- Removable rear panel of a robot's pedestal. All supply lines enter here, and a small circuit board with its batteries rides on the inside.
- Datum: centre of the pedestal's opening, 88 × 108 mm, rising to 110 mm high at mid-width, with edges as cast, in a flat milled face.
- Four M4 threads at ±50 mm across and ±60 mm up.
- Round receptacles M32 and M28, each with a flat against turning; inside nuts 36 and 32 mm across flats.
- Air fitting M8, earth screw M4 that must make contact with the panel.
- Board 80 × 48 mm on four press-in standoffs for Ø4.2 holes, spaced 72 × 40 mm.
- Battery bracket with two M3 screws, 30 mm apart; it is 54 mm wide and reaches 9 mm below them and 4 mm above.
- People pull on the cables, up to 200 N.
- 300 a year.

Every feature is a hole in a flat sheet, so this is one laser-cut blank with no bends. I use 2 mm DC01, 112 × 132 mm, which laps 11 to 12 mm over the opening on each side. It is zinc plated rather than painted, so the earth screw finds metal.

The opening decides the layout, since all nuts and the board must pass through it. The board takes the upper half, centred 26 mm above the middle. The two receptacles sit side by side 32 mm below the middle and 42 mm apart. Their nuts measure 41.6 and 37 mm over the corners, so they clear each other by about 2.7 mm however they stop.

Each receptacle hole has a flat, so the connector does not turn when its nut is tightened. Air and earth go to the left and right edges, and the bracket's screws between them.

The M32 nut sets the heights of the receptacles and the bracket, since it may stop with a corner up or down. With the receptacles 33 mm below the middle and the bracket's screws 4 mm below it, a corner up would run 0.8 mm into the battery bracket; a corner down would clear the opening, whose edge lies 54.5 mm below the middle there, by only 0.7 mm, which a rough casting and the play of the screws can use up. So the receptacles sit 1 mm higher than that, and the bracket's two holes 3 mm higher, 1 mm below the middle. That leaves the nut 1.2 mm above and 1.7 mm below. The bracket's top edge lies 1 mm behind the board's lower edge, so the bracket goes on before the board.

The model, in CadQuery:

```python
"""Connector panel."""

import cadquery as cq

CLEARANCE = {2.5: 2.9, 3: 3.4, 4: 4.5, 5: 5.5, 6: 6.6, 8: 9}
PANEL_W = 112
PANEL_H = 132
PANEL_T = 2
PANEL_LAP = 12
RECEPTACLES = {"Motor": (21, -32), "Signal": (-21, -32)}  # x and height on the panel
RECEPTACLE_D, AIR_INLET, EARTH_SCREW = {"Motor": 32, "Signal": 28}, (-36, -7), (35, -3.5)
BOARD_AT = (0, 26)
BOARD_HOLES = (36, 20)
SHELF_SCREW = (15, -1)  # keeps the battery bracket clear of the M32 nut's corners
PANEL_SCREWS = [(u * (PANEL_W - PANEL_LAP) / 2, v * (PANEL_H - PANEL_LAP) / 2) for u in (-1, 1) for v in (-1, 1)]


def keyed(d):
    """A round plug's section, with the flat that keys it."""
    return cq.Sketch().circle(d / 2).push([(0.9 * d, 0)]).rect(d, d, mode="s").reset()


STANDOFFS = [(BOARD_AT[0] + x * BOARD_HOLES[0], BOARD_AT[1] + y * BOARD_HOLES[1]) for x in (-1, 1) for y in (-1, 1)]
SHELF_SCREWS = [(x * SHELF_SCREW[0], SHELF_SCREW[1]) for x in (-1, 1)]
STANDOFF_D = 4.2


# z = 0 is its inner face
panel = cq.Workplane("XY").rect(PANEL_W, PANEL_H).extrude(-PANEL_T).edges("|Z").fillet(4)
for points, d in ((PANEL_SCREWS, CLEARANCE[4]), ([EARTH_SCREW], CLEARANCE[4]), (SHELF_SCREWS, CLEARANCE[3]), (STANDOFFS, STANDOFF_D), ([AIR_INLET], 8.3)):
    panel = panel.pushPoints(points).hole(d)
for name, point in RECEPTACLES.items():
    plug = cq.Workplane("XY", origin=(*point, 0)).placeSketch(keyed(RECEPTACLE_D[name] + 0.4)).extrude(-PANEL_T)
    panel = panel.cut(plug)

result = panel
```
